A tracked robot carries its radio aerial on a folding mast. This part is the fixed bearing on the robot's nose in which the mast slides out 200 mm sideways and then turns up by 90 degrees.

- The mast's journal is 21.3 mm in diameter and 340 mm long. Measured from its shoulder, it has 8.5 mm index holes at 43 mm (stowed, facing forward) and 243 mm (raised, facing up when stowed).
- A 6 mm slotted spring pin (ISO 8752) at 325 mm stands 5 mm out of the journal. It is driven in from the front, through this part, once the journal is in place. It faces forward when stowed and down when raised, and must stop the mast at both ends of its path.
- An M8 wing screw from the front locks either position. A boss 18 mm across and 6 mm thick, welded on in front of its hole and beside the post, lengthens its thread.
- The part is fixed to a flat upright steel panel. A post stands 35 mm in front of that panel.
- The mast weighs 2 kg; bumps put about 40 N m on the journal.
- Outdoors, mud and rain. 100 a year.

The socket has to guide a slide and a quarter turn, and stop both. One L-shaped slot does that with the pin the mast already has.

It is a piece of S235 tube, 32 x 5 mm and 340 mm long, sawn to length. The 32 mm fits the 35 mm in front of the panel, and the 22 mm bore leaves the journal 0.7 mm of play, so paint and grit do not jam it. The mouth stays 5 mm clear of the mast's shoulder.

With the mast 200 mm out, 135 mm of journal is still inside. The 40 N m of a sideways bump then becomes about 300 N at each end of the overlap.

A fore-and-aft bump twists the raised mast about the journal instead. Forward, the pin takes the 40 N m at a radius of 13 mm: about 3 kN, or 110 MPa on the slot's end. Backward, the wing screw takes it at 11 mm: about 3.6 kN, or 90 MPa on the 5 mm wall. S235 yields at 235 MPa, so the socket holds both.

The slot is 7 mm wide for the 6 mm pin. A 6 mm spring pin is 6.4 to 6.7 mm across when free, and its standing end springs back toward that: in a 6.3 mm slot it would be up to 0.4 mm too thick, and bind. At 7 mm it keeps at least 0.3 mm of play. Its long leg runs from 120 to 320 mm from the mouth along the front, and its short leg runs a quarter turn down at 120 mm. The wing screw's M8 hole lies 38 mm from the mouth, through the front wall only, where it meets both index holes.

The model, in build123d:

```python
"""Mast socket. z = 0 is the mouth, 5 mm from the stowed mast's shoulder, and z runs inward; -x faces forward, y up."""

from build123d import *

UP = (Align.CENTER, Align.CENTER, Align.MIN)
MAST_OUT = 200
MAST_SOCKET = (32, 5, 340)
MAST_SOCKET_Y = -300
MAST_SCREW_Y = -262
MAST_PIN_Y = 20
MAST_SLOT = 7  # clears the 6 mm spring pin's standing end, up to 6.7 mm across
SLOT_CORNER = MAST_PIN_Y - MAST_OUT - MAST_SOCKET_Y

d, wall, length = MAST_SOCKET
with BuildPart() as socket:
    Cylinder(d / 2, length, align=UP)
    Hole(d / 2 - wall)
    with Locations(Location((-d / 2, 0, MAST_SCREW_Y - MAST_SOCKET_Y), (0, -90, 0))):
        Hole(8 / 2, d / 2)
    with BuildSketch(Plane((MAST_SLOT / 2, 0, SLOT_CORNER), x_dir=(0, 0, 1), z_dir=(-1, 0, 0))) as l_slot:
        with Locations((MAST_OUT / 2, 0)):
            SlotCenterToCenter(MAST_OUT, MAST_SLOT)
        with Locations((0, -d / 2)):
            SlotCenterToCenter(d, MAST_SLOT, rotation=90)
    extrude(l_slot.sketch, d, mode=Mode.SUBTRACT)

result = socket.part
```
